Behind a robot's display one part joins the torso's front shell to the frame and carries the electronics. 200 a year. Datum: display centre on this part's front face; x across, y up, z forward.

- Frame ribs, behind: M5 at (±83, −200/140)
- Shell blocks, in front: M4 at (±177, −245/0/245), glued to the shell with this part in place
- Display, 4.2 kg: 5 mm shoulder screws at (±50, ±50); plug at centre
- M3 boards, 10 mm behind: (±46, −228/−92), (±47, 102/168), (120/160, −135/−75)
- Microphones at (0, 294), camera at (0, 319): M3 at x ±30, plug through the plate 2 mm below centre
- Floor camera, 76 × 20: same fixing, centre (0, −295.5, −37.5), looking 62° down from z
- Shell inside: x ±192, y −314
- Worst push: 86 N at the screen's top

Everything but the floor camera sits on one plane, so a flat plate with one bent tab covers the brief. It is laser-cut from 3 mm 5052-H32. The plate weighs about 1.2 kg; in steel it would be 3.5 kg, a metre above the floor.

It measures 376 wide, 4 mm clear of the shell at each side, and runs from y −262 to 304, with a tongue at the top for the camera. The lower tab is bent 62°, so the floor camera's aim comes from the fold and needs no bracket.

Since the shell blocks are glued with the tray in place, the laser-cut holes act as their jig. Board standoffs and M5 nuts are pressed in, so the boards fit from one side. A 70 × 110 window passes the display's plug, and further windows save weight. The display's holes are 5.5, clear of its shoulder screws.

The part in CadQuery (millimetres):

```python
"""Torso tray. z = 0 is its back face; the brief's datum, its front face, is at z = 3."""

from math import radians, tan
import cadquery as cq

TUBE = 30
TUBE_X = 50
FRAME_T = 3
RIB_X = TUBE_X + TUBE / 2
RIB_SCREW = 15
TRAY_W = 376
TRAY_Y = (-262, 304)
TRAY_SCREW_Y = (-200, 140)
VESA = 100
VESA_PIN = (5, 8)
SHELL_BLOCKS = [(x, y) for x in (-177, 177) for y in (-245, 0, 245)]
ANDROID, ANDROID_AT = (102, 146), (0, -160)
AMPLIFIER, AMPLIFIER_AT = (50, 70), (140, -105)
JOINT_BOARD, JOINT_BOARD_AT = (104, 76), (0, 135)
MICS_Y = 294
SENSOR_SCREW_X = 30
SENSOR_PORT_Y = -2
SENSOR_PORT_D = 16
CAMERA, CAMERA_Y = (90, 20, 20), 319
FLOOR_CAMERA, FLOOR_TAB = (76, 20, 12), (-275.5, 62, -42.5)  # where the tray is bent, by how much, and how far along the tab it stands: it sees the floor from 70 to 1700 ahead
DISPLAY_PORT = (0, 0)
CLEAR = {3: 3.4, 4: 4.5, 5: 5.5, 6: 6.6, 8: 9}  # ISO 273, medium
CLINCH_HOLE = {3: 4.2, 4: 5.4, 5: 6.4}


def four(x, y, about=(0, 0)):
    return [(about[0] + i * x, about[1] + j * y) for i in (-1, 1) for j in (-1, 1)]


def pair(x, y):
    return [(x, y), (-x, y)]


def holes(points, d):
    """Round holes through the tray."""
    return cq.Workplane().pushPoints(points).circle(d / 2).extrude(FRAME_T)


def rounded(at, w, h, r):
    """A plate with round corners, as thick as the tray."""
    return cq.Workplane().center(*at).rect(w, h).extrude(FRAME_T).edges("|Z").fillet(r)


def bend_r(t):
    """The inner radius that 5052-H32 bears."""
    return t * (1 if t < 3 else 1.25 if t < 6 else 1.5)


def corners(size, at=(0, 0)):
    """The four mounting holes of a board."""
    return four(size[0] / 2 - 5, size[1] / 2 - 5, at)


TRAY_SCREWS_AT = [(s * (RIB_X + FRAME_T + RIB_SCREW), y) for s in (1, -1) for y in TRAY_SCREW_Y]
TRAY_STANDOFFS = [*corners(ANDROID, ANDROID_AT), *corners(AMPLIFIER, AMPLIFIER_AT), *corners(JOINT_BOARD, JOINT_BOARD_AT)]
SENSOR_SEATS = {
    "Microphone array": cq.Location((0, MICS_Y, 0)),
    "Camera": cq.Location((0, CAMERA_Y, 0)),
    "Floor camera": cq.Location((0, FLOOR_TAB[0], 0), (FLOOR_TAB[1], 0, 0)) * cq.Location((0, FLOOR_TAB[2], 0)),
}  # from the tray's face


def make_floor_tab():
    """The bent tab of the floor camera, drawn from the outer corner of its bend."""
    t = FRAME_T
    bend_y, dip, reach = FLOOR_TAB
    k = t / 2 * tan(radians(dip / 2))
    return (
        cq.Workplane("YZ", origin=(0, bend_y, t))
        .lineTo(16 + k, 0)
        .line(0, -t)
        .line(k - 16, 0)
        .polarLine(reach - 12 + k, dip)
        .polarLine(t, dip + 90)
        .close()
        .extrude(FLOOR_CAMERA[0] / 2, both=True)
        .edges(cq.selectors.NearestToPointSelector((0, bend_y + 2 * k, 0)))
        .fillet(bend_r(t))
        .edges(cq.selectors.NearestToPointSelector((0, bend_y, t)))
        .fillet(bend_r(t) + t)
    )


def make_torso_tray():
    t = FRAME_T
    tray = rounded((0, sum(TRAY_Y) / 2), TRAY_W, TRAY_Y[1] - TRAY_Y[0], 25)
    tray = tray.union(rounded((0, TRAY_Y[1]), CAMERA[0], 2 * (CAMERA_Y - TRAY_Y[1]) + CAMERA[1], 5))
    for x, y, w, h in (
        (-132, -125, 56, 190),
        (132, -195, 56, 60),
        (-132, 130, 56, 220),
        (132, 130, 56, 220),
        (0, 228, 160, 70),
        (*ANDROID_AT, 70, 130),
        (*JOINT_BOARD_AT, 70, 70),
        (*DISPLAY_PORT, 70, 110),
    ):
        tray = tray.cut(rounded((x, y), w, h, 15))
    tray = (
        tray.cut(holes(SHELL_BLOCKS, CLEAR[4]))
        .cut(holes(four(VESA / 2, VESA / 2), CLEAR[VESA_PIN[0]]))
        .cut(holes(TRAY_STANDOFFS, CLINCH_HOLE[3]))
        .cut(holes(TRAY_SCREWS_AT, CLINCH_HOLE[5]))
        .union(make_floor_tab())
    )
    for seat in SENSOR_SEATS.values():
        tray = tray.cut(
            cq.Workplane(cq.Plane(cq.Location((0, 0, t)) * seat))
            .pushPoints([(0, SENSOR_PORT_Y)])
            .circle(SENSOR_PORT_D / 2)
            .pushPoints(pair(SENSOR_SCREW_X, 0))
            .circle(CLEAR[3] / 2)
            .extrude(-t)
        )
    return tray


result = make_torso_tray()
```
